A curved door leaf turns a quarter turn about an upright spindle under a robot's load bin. This part joins leaf and spindle.

Datum: the spindle's axis and top face; angles from the middle of the opening.
- Spindle: flange 44, spigot 12 diameter and 4 high, four M4 threads on a 32 mm circle.
- Leaf, shut: spans −49° to +47°, inner face at radius 195.8. Three M3 screws come inward at −40°, 0 and +40°, 15 mm up.
- The leaf opens by turning 90° toward minus.
- Two rubber stops, 18 diameter, at radius 150 and ±56.1°, must end the travel.
- Two inductive sensors, 8 diameter, range 2 mm, at radius 110 and ±53.4°, face up 1.5 mm below the datum. Each must be covered at its end only.
- Free height: from 7 below to 7 above, and to 11 above within radius 100. Near the leaf, outside radius 188, it may rise further.
- 8 N m.
- 1,500 a year.

The sensors decide the material: steel gives them their full range, aluminium much less. The part is 4 mm mild steel, cut flat by laser with three tabs bent up, and zinc plated.

- One arm, 40 mm wide, leaves the hub at +45° when shut and stands at −45° when open. Its two edges then meet the stops in turn: 150 × sin 11.1° = 29 mm, which is half the arm plus half a stop. The same edges cover the sensors just before.
- A curved rim from radius 162 to 184 carries the leaf along its length. Its inner edge clears the stops, which reach 159, by 3 mm.
- The tabs are 16 mm wide and stand at radius 195.5, 0.3 mm inside the leaf. They are tapped M3 in the 4 mm metal, so no nuts are needed.
- At the hub, 8,000 N mm on 4 × 40² / 6 mm³ gives 7.5 MPa.

The model, in CadQuery:

```python
"""Door carrier. Hub, arm and rim under the bin, with three tabs for the door; drawn shut."""

import math
import cadquery as cq

WALL = 3
DOOR_R = 199
DOOR_ARC = 98
DOOR_TRAVEL = 90
CLEAR = {3: 3.4, 4: 4.5, 5: 5.5, 6: 6.6}
ARM_Z = 538
ARM_T = 4
ARM_W = 40
ARM_BEARING = DOOR_TRAVEL / 2
ARM_PCD = 32
DOOR_SCREW_Z = 553
DOOR_TABS = (-40, 0, 40)


def polar(radius, bearing):
    return (radius * math.sin(math.radians(bearing)), -radius * math.cos(math.radians(bearing)))


def around(radius, bearings):
    return [polar(radius, b) for b in bearings]


ARM_SCREWS = around(ARM_PCD / 2, range(45, 360, 90))

rim_in, rim_out, tab_r = 162, 184, DOOR_R - WALL - 0.5

arm = (
    cq.Workplane("XY")
    .transformed(rotate=(0, 0, ARM_BEARING))
    .moveTo(0, -DOOR_R / 2)
    .rect(ARM_W, DOOR_R)
    .extrude(ARM_T)
)
part = (
    cq.Workplane("XY")
    .polyline([(0, 0), *around(2 * DOOR_R, (-DOOR_ARC / 2 + 2, ARM_BEARING))])
    .close()
    .extrude(ARM_T)
    .cut(cq.Workplane("XY").circle(rim_in).extrude(ARM_T))
    .union(arm)
    .intersect(cq.Workplane("XY").circle(rim_out).extrude(ARM_T))
)
part = (
    part.edges("|Z")
    .filter(lambda e: math.hypot(e.Center().x, e.Center().y) > ARM_W)
    .fillet(4)
    .union(cq.Workplane("XY").circle(ARM_PCD / 2 + 10).extrude(ARM_T))
)

# A tab of bent sheet, with an inner radius of ARM_T
tab_top = DOOR_SCREW_Z - ARM_Z + 7
tab = (
    cq.Workplane("XZ")
    .moveTo(rim_out - 5, 0)
    .lineTo(tab_r - 2 * ARM_T, 0)
    .tangentArcPoint((tab_r, 2 * ARM_T), relative=False)
    .lineTo(tab_r, tab_top)
    .lineTo(tab_r - ARM_T, tab_top)
    .lineTo(tab_r - ARM_T, 2 * ARM_T)
    .tangentArcPoint((tab_r - 2 * ARM_T, ARM_T), relative=False)
    .lineTo(rim_out - 5, ARM_T)
    .close()
    .extrude(8, both=True)
    .cut(
        cq.Workplane("YZ", origin=(tab_r, 0, DOOR_SCREW_Z - ARM_Z))
        .circle(3 / 2)
        .extrude(-ARM_T)
    )
)
for bearing in DOOR_TABS:
    part = part.union(tab.rotate((0, 0, 0), (0, 0, 1), bearing - 90))

holes = (
    cq.Workplane("XY")
    .pushPoints(ARM_SCREWS)
    .circle(CLEAR[4] / 2)
    .moveTo(0, 0)
    .circle(12.2 / 2)
    .extrude(ARM_T)
)

result = part.cut(holes)
```
